- Job: the port float of a small twin-hulled litter boat. It carries half of 1.8 kg and must float in 50 mm of fresh water.
- Datum: the upright sweep axis of the gathering arm, on the float's top face.
- Arm seat: a plywood pad 38 x 38 x 9 mm, centred on the datum, flush with the top.
- Deck seats: three pads 26 (across) x 20 x 9 mm, 16 mm outboard and 264, 389 and 514 mm aft. All pads have 7 mm corners.
- The arm swings from 7° inboard of ahead to 90° outboard. Its plate runs 17 mm to the inboard side when ahead, starts 37 mm out from the axis and hangs 30 mm below the top face there.
- Room: 38 mm inboard, 80 mm outboard, 640 mm aft.
- It bumps against banks. One a year.

The float must survive a dent without filling, so it is solid closed-cell foam, routed from board in two set-ups and painted. It is 602 mm long, 86 mm wide and 44 mm deep. With 34 mm bilges, the section under 25 mm of draught is about 1,660 mm², so 0.9 litres needs 542 mm of it. The rest of the length pays for a bow that rises over its last 100 mm.

The bow face stands 32 mm ahead of the sweep axis, inside the arm's 37 mm. On the outboard side a full-width bow would reach 60 mm from the axis and block the lowered arm. I cut that corner off from a 46 mm nose back over 78 mm, which brings the side to 32 mm from the axis.

Foam won't hold screws, so the pads sit in pockets 9 mm deep with 0.1 mm a side for glue. About 8 mm of foam remains under the front edge of the arm's pad, where the bow rises.

The model, in build123d:

```python
"""Port pontoon. x outboard from its middle line, y aft, z up from the keel.

The brief's datum, the sweep axis on the top face, is at (-17, -270, 44). HULL_X, DECK_SCREW_X and SWEEP_X count from the boat's middle line.
"""

from build123d import *

HULL_X, HULL_W = 115, 86
STERN_Y, BOW_Y = 300, -302
NOSE_W, SHOULDER_Y = 46, -224  # the outer bow corner is cut away for the arm
GUNWALE_R = 4
HULL_H, BILGE_R = 44, 34
STEM_H, RAKE_L = 7, 100  # the raked underside of the bow
RAKE_R = (RAKE_L**2 + (HULL_H - STEM_H) ** 2) / (2 * (HULL_H - STEM_H))
HULL_PLAN = [(-HULL_W / 2, STERN_Y), (-HULL_W / 2, BOW_Y), (NOSE_W - HULL_W / 2, BOW_Y), (HULL_W / 2, SHOULDER_Y), (HULL_W / 2, STERN_Y)]
PAD_T, PAD_R, PAD_GAP = 9, 7, 0.1  # plywood hard points
DECK_PAD, ARM_PAD = (26, 20), (38, 38)
DECK_SCREW_X, DECK_SCREW_YS = 114, (-6, 119, 244)
SWEEP_X, SWEEP_Y = 98, -270
Z = Vector(0, 0, 1)


def polygon(points):
    """A face through points, whichever way they run."""
    area = sum(a[0] * b[1] - b[0] * a[1] for a, b in zip(points, [*points[1:], points[0]]))
    return Face(Wire.make_polygon(points if area > 0 else points[::-1]))


def bilge_waste(a, b):
    """What the round bilge takes off the side of the plan that runs from a to b."""
    along = (Vector(b) - Vector(a)).normalized()
    with BuildSketch(Plane(a, x_dir=Z.cross(along), z_dir=along)) as corner:
        add(polygon([(-5, -5), (BILGE_R, -5), (BILGE_R, BILGE_R), (-5, BILGE_R)]))
        with Locations((BILGE_R, BILGE_R)):
            Circle(BILGE_R, mode=Mode.SUBTRACT)
    return corner.sketch


def pad_pockets():
    """Middle and size of each hard point, in the port pontoon."""
    return [((DECK_SCREW_X - HULL_X, y), DECK_PAD) for y in DECK_SCREW_YS] + [((SWEEP_X - HULL_X, SWEEP_Y), ARM_PAD)]


with BuildPart() as pontoon:
    extrude(polygon(HULL_PLAN), HULL_H)
    fillet(pontoon.edges().group_by(Axis.Z)[-1], GUNWALE_R)
    for k in (0, 2, 3):
        extrude(bilge_waste(HULL_PLAN[k], HULL_PLAN[k + 1]), STERN_Y - BOW_Y + 10, both=True, mode=Mode.SUBTRACT)
    with BuildSketch(Plane.YZ):
        add(polygon([(BOW_Y - 5, -5), (BOW_Y + RAKE_L, -5), (BOW_Y + RAKE_L, HULL_H), (BOW_Y - 5, HULL_H)]))
        with Locations((BOW_Y + RAKE_L, RAKE_R)):
            Circle(RAKE_R, mode=Mode.SUBTRACT)
    extrude(amount=HULL_W, both=True, mode=Mode.SUBTRACT)
    with BuildSketch(Plane.XY.offset(HULL_H)):
        for middle, (w, l) in pad_pockets():
            with Locations(middle):
                RectangleRounded(w + 2 * PAD_GAP, l + 2 * PAD_GAP, PAD_R + PAD_GAP)
    extrude(amount=-PAD_T, mode=Mode.SUBTRACT)

result = pontoon.part
```
